The servo that moves a drone's left elevon sits on a removable cover under the wing. This frame, inside the wing, is what the cover is fixed to.

Datum: the middle of the cover's opening, on the chord plane. Length runs along the elevon's hinge, width fore and aft, z up; mm.
- The opening in the lower skin is 80 × 64, corners R12.
- The upper skin's inner face, to which the frame is attached, lies at z 18 over the middle, about 19.5 at 23 forward and 16 at 23 aft. It must not be pierced.
- The cover's four seats meet the frame at z −4, on a pattern of 62 × 46, with M3 screws from below.
- The pushrod pulls fore and aft with up to 115 N.
- The cover comes off often for repairs.
- Some damp. 100 a year.

The frame hangs from a thin skin that can't be drilled, so it needs a wide glued face. A 2 mm plate of 76 × 60 mm follows the skin's curve, and a rim 3.3 mm wide and 6.5 mm deep in all keeps it from bending.

Four posts of 8 mm diameter reach down to z = −4. As the skin slopes they are all different, about 18 to 22 mm long. With 115 N shared by four, a post sees roughly 29 × 22 / 50 = 13 MPa at its foot, which PA12 stands well.

Since the cover comes off often, screws cutting into plastic would wear out. Each post therefore has a 4 mm bore, 7 mm deep, for a brass M3 insert set with heat.

A curved plate with unequal posts is simplest to print in nylon powder. At this number a mould wouldn't pay.

The model, in CadQuery:

```python
"""Left servo frame, in the aircraft's axes: x to the right wing, y forward, z up from the chord plane.

The middle of the cover's opening lies at x -1617.2, y -628.9, z 0; its length is turned 13 degrees about z, the outer end aft.
"""

import math
import cadquery as cq

STATIONS = [
    (0, -32, -899, 87, 42, 20),
    (235, -68, -879, 85, 40, 19),
    (470, -118, -812, 78, 35, 16),
    (720, -187, -711, 54, 25, 12),
    (860, -228, -671, 42, 20, 9),
    (1000, -272, -653, 33, 16, 6),
    (1180, -328, -669, 27, 13.5, 3),
    (1360, -387, -706, 24, 12.5, 0),
    (1800, -540, -806, 18, 10.5, 0),
    (2250, -700, -909, 12, 8.5, 0),
]
TIP_X = 2250
SEAM_X, FIN_T = 467, 3
WING_X = SEAM_X + FIN_T
TRAILING_LAND, TRAILING_SLOPE, TRAILING_RUN = 1, 0.45, 3
CHORD_STEPS = [k / 24 for k in range(-6, 23)] + [0.94, 0.955, 0.967, 0.976, 0.983, 0.989, 0.994, 0.998, 1.002, 1.006, 1.011, 1.017, 1.025, 1.035]
BOND = 0.15
BOSS_D = 8
ELEVON_X0 = 1359
HINGE_Y, HINGE_Z, HINGE_SWEEP = -636, 3, 13
HORN_AT = 262
LINK_L = 56
WELL_W, WELL_L, WELL_R, WELL_SCREWS = 80, 64, 12, (62, 46)
WELL_SHIFT = 12
POST_Z = -4
SERVO_MID = 9


def faired(column):
    """A natural cubic spline through one column of the stations, alike on both sides."""
    rows = [(-r[0], r[column]) for r in STATIONS[:0:-1]] + [(r[0], r[column]) for r in STATIONS]
    xs, ys = zip(*rows)
    steps = [b - a for a, b in zip(xs, xs[1:])]
    bends = [0.0] * len(xs)
    for _ in range(60):
        for i in range(1, len(xs) - 1):
            turn = (ys[i + 1] - ys[i]) / steps[i] - (ys[i] - ys[i - 1]) / steps[i - 1]
            bends[i] = (6 * turn - steps[i - 1] * bends[i - 1] - steps[i] * bends[i + 1]) / (2 * (steps[i - 1] + steps[i]))

    def value(x):
        i = sum(start <= x for start in xs[1:-1])
        b = (x - xs[i]) / steps[i]
        a = 1 - b
        return a * ys[i] + b * ys[i + 1] + ((a ** 3 - a) * bends[i] + (b ** 3 - b) * bends[i + 1]) * steps[i] ** 2 / 6
    return value


leading, trailing, height = faired(1), faired(2), faired(3)


def aerofoil(x, u, out=0.0):
    """y and z of the top skin at the share u * u of the chord (NACA four-digit thickness), lying "out" outside the skin's inner face."""
    high, chord, a = height(x), leading(x) - trailing(x), u
    if u < 0:
        return leading(x) + out, 2.969 * high * u
    z = high * (2.969 * a - 1.26 * a ** 2 - 3.516 * a ** 4 + 2.843 * a ** 6 - 1.036 * a ** 8) + TRAILING_LAND * a * a
    rise = high * (2.969 - 2.52 * a - 14.064 * a ** 3 + 17.058 * a ** 5 - 8.288 * a ** 7) + 2 * TRAILING_LAND * a
    past = math.exp(chord * (a * a - 1) / TRAILING_RUN)
    z, rise = z - TRAILING_SLOPE * TRAILING_RUN * math.log(1 + past), rise - TRAILING_SLOPE * 2 * a * chord * past / (1 + past)
    run = math.hypot(rise, 2 * a * chord)
    return leading(x) - chord * a * a + out * rise / run, z + out * 2 * a * chord / run


def skin_z(x, y, out=0.0):
    low, high = 0.0, 1.0
    for _ in range(30):
        u = (low + high) / 2
        low, high = (u, high) if aerofoil(x, u, out)[0] > y else (low, u)
    return aerofoil(x, u, out)[1]


def section(x, out):
    """The top side of the aerofoil, run on past the parting: straight at the nose, rolled off at the tail."""
    points = [cq.Vector(x, *aerofoil(x, u, out)) for u in CHORD_STEPS]
    corners = [points[-1], *(cq.Vector(x, y, -(80 + out)) for y in (points[-1].y - 10, points[0].y - 20)), points[0]]
    return cq.Wire.assembleEdges(
        [cq.Edge.makeSpline(points, parameters=CHORD_STEPS), *(cq.Edge.makeLine(a, b) for a, b in zip(corners, corners[1:]))]
    )


def wing_loft(out):
    return cq.Solid.makeLoft([section(x, out) for x in range(WING_X - 20, TIP_X + 40, 65)])


HINGE = cq.Location((ELEVON_X0, HINGE_Y, HINGE_Z), (0, 0, 1), -HINGE_SWEEP)
WELL = HINGE * cq.Location((HORN_AT - WELL_SHIFT, LINK_L + SERVO_MID, -HINGE_Z))


def well_block(grow):
    return (
        cq.Workplane(cq.Plane(WELL))
        .rect(WELL_W + 2 * grow, WELL_L + 2 * grow)
        .extrude(100)
        .edges("|Z")
        .fillet(WELL_R + grow)
    )


def panel(block, inner, outer):
    """What lies in the block between two offsets of the skin."""
    return block.intersect(cq.Workplane(obj=wing_loft(outer))).cut(cq.Workplane(obj=wing_loft(inner)))


WELL_POSTS = cq.Workplane(cq.Plane(WELL)).rect(*WELL_SCREWS, forConstruction=True).vertices().vals()


def make_right_servo_frame():
    """Bonded to the top skin; its four posts take heat-set inserts"""
    frame = panel(well_block(-2), -BOND - 2, -BOND)
    frame = frame.union(panel(well_block(-2.2).cut(well_block(-5.5)), -BOND - 6.5, -1))
    for post in WELL_POSTS:
        x, y, _ = post.toTuple()
        foot = cq.Workplane("XY", origin=(x, y, POST_Z))
        frame = frame.union(foot.circle(BOSS_D / 2).extrude(skin_z(x, y, -BOND - 1) - POST_Z))
        frame = frame.cut(foot.circle(2).extrude(7))
    return frame


result = make_right_servo_frame().mirror("YZ")
```
